This is the plus pole's winding on a common-mode choke that filters a solar string input: 32 A continuous, up to 1,100 V between the poles, in still air at 75 °C.

The ferrite ring is 36 outside, 23 in the bore and 15 high, painted, axis upright, its middle 14 above the board. The minus pole's winding sits on the opposite half: 7 turns, right-handed. The same current flows back through it, and the two fluxes must cancel in the ring. A 1.3 mm wall stands between the windings.

The ends go down through a 2 mm base and a 2 mm board. The holes lie on a 19.6 radius, at 52.3° and 64° to either side of the winding's middle, and take wire up to 2.5 mm. Two chokes per inverter make 120,000 windings a year.

Cancelling asks for the same 7 turns but the opposite hand, so this coil is wound left-handed on its half of the ring.

Still air sets the copper. Two enamelled 2.5 mm wires in hand have 9.8 mm², so 32 A is 3.3 A/mm². About 0.4 m of them loses some 0.9 W when hot. One wire of the same section would be 3.5 mm thick, too thick for the holes and hard to bend round so small a ring.

The turns cover 140°. Outside the ring the 14 wires lie in one layer, and in the bore in two. The remaining 40° on each side keeps the poles about 4 mm apart at the tightest place, inside the bore, with the wall between them.

Both wires run straight down at each end, four leads in all, to 17.5 below the ring's middle. That leaves 1.5 beyond the board for solder.

The part in CadQuery (millimetres):

```python
"""DC choke counter winding. The minus pole's winding in mirror image, so left-handed: the string's current goes out and back the same way round the ring, and so cancels in it."""

import math
import cadquery as cq

CORE_EDGE = 1.5
WIRE_BOW = 0.5
BOARD_THICK = 2
LEAD_OUT = 1.5
DC_CHOKE = (36, 23, 15)
CHOKE_BUILD = (3.2, 5.5, 4.5)
CHOKE_BASE = 2
CHOKE_GAP = 40
CHOKE_WIRE, CHOKE_STRANDS, CHOKE_LEAD_PITCH = 2.5, 2, 4  # 9.8 mm2 carry 32 A in still air
DC_CHOKE_TURNS = 7
CHOKE_LAY = 15


def ring(middle, wide, high, edge, arc):
    """A ring of rounded rectangular section about z, its arc centred on +x."""
    section = cq.Sketch().push([(middle, 0)]).rect(wide, high).reset().vertices().fillet(edge)
    return (
        cq.Workplane("XZ")
        .placeSketch(section)
        .revolve(arc, (0, 0, 0), (0, 1, 0))
        .rotate((0, 0, 0), (0, 0, 1), -arc / 2)
    )


def toroid(core, build, arc):
    """The winding round a ring core about z, with a build (outside, inside, on the faces)."""
    outside, bore, high = core
    wide, middle = (outside - bore) / 2, (outside + bore) / 4
    winding = ring(
        middle + (build[0] - build[1]) / 2,
        wide + build[0] + build[1],
        high + 2 * build[2],
        CORE_EDGE + build[0],
        arc,
    )
    return winding.cut(ring(middle, wide, high + 2 * WIRE_BOW, CORE_EDGE + WIRE_BOW, arc))


def choke_leads(core, windings):
    """Where the wires of a choke's winding come down through its base and the board."""
    radius, half = (core[0] + CHOKE_BUILD[0]) / 2, 180 / windings - CHOKE_GAP / 2 - 6
    turns = [math.radians(s * half) - s * strand * CHOKE_LEAD_PITCH / radius
             for s in (-1, 1) for strand in range(CHOKE_STRANDS)]
    return [(radius * math.cos(t), radius * math.sin(t)) for t in turns]


def choke_middle(core):
    return CHOKE_BASE + CHOKE_BUILD[2] + core[2] / 2


def choke_winding(core, windings):
    leads = (
        cq.Workplane("XY")
        .pushPoints(choke_leads(core, windings))
        .circle(CHOKE_WIRE / 2)
        .extrude(-(choke_middle(core) + BOARD_THICK + LEAD_OUT))
    )
    return toroid(core, CHOKE_BUILD, 360 / windings - CHOKE_GAP).union(leads)


def make_dc_choke_winding():
    """7 turns, 0.4 mH, left-handed; the furrows between the turns show their lay."""
    step = (180 - CHOKE_GAP) / DC_CHOKE_TURNS
    furrow = (
        cq.Workplane("XY")
        .box(3 * CHOKE_BUILD[1], 0.5, 2 * 0.4)
        .rotate((0, 0, 0), (0, 0, 1), -CHOKE_LAY)
        .val()
    )
    furrows = (
        cq.Workplane("XY", origin=(0, 0, DC_CHOKE[2] / 2 + CHOKE_BUILD[2]))
        .polarArray((DC_CHOKE[0] + DC_CHOKE[1]) / 4, step * (1 - DC_CHOKE_TURNS / 2), step, DC_CHOKE_TURNS - 1, fill=False)
        .eachpoint(lambda loc: furrow.moved(loc))
    )
    return choke_winding(DC_CHOKE, 2).cut(furrows)


result = make_dc_choke_winding()
```
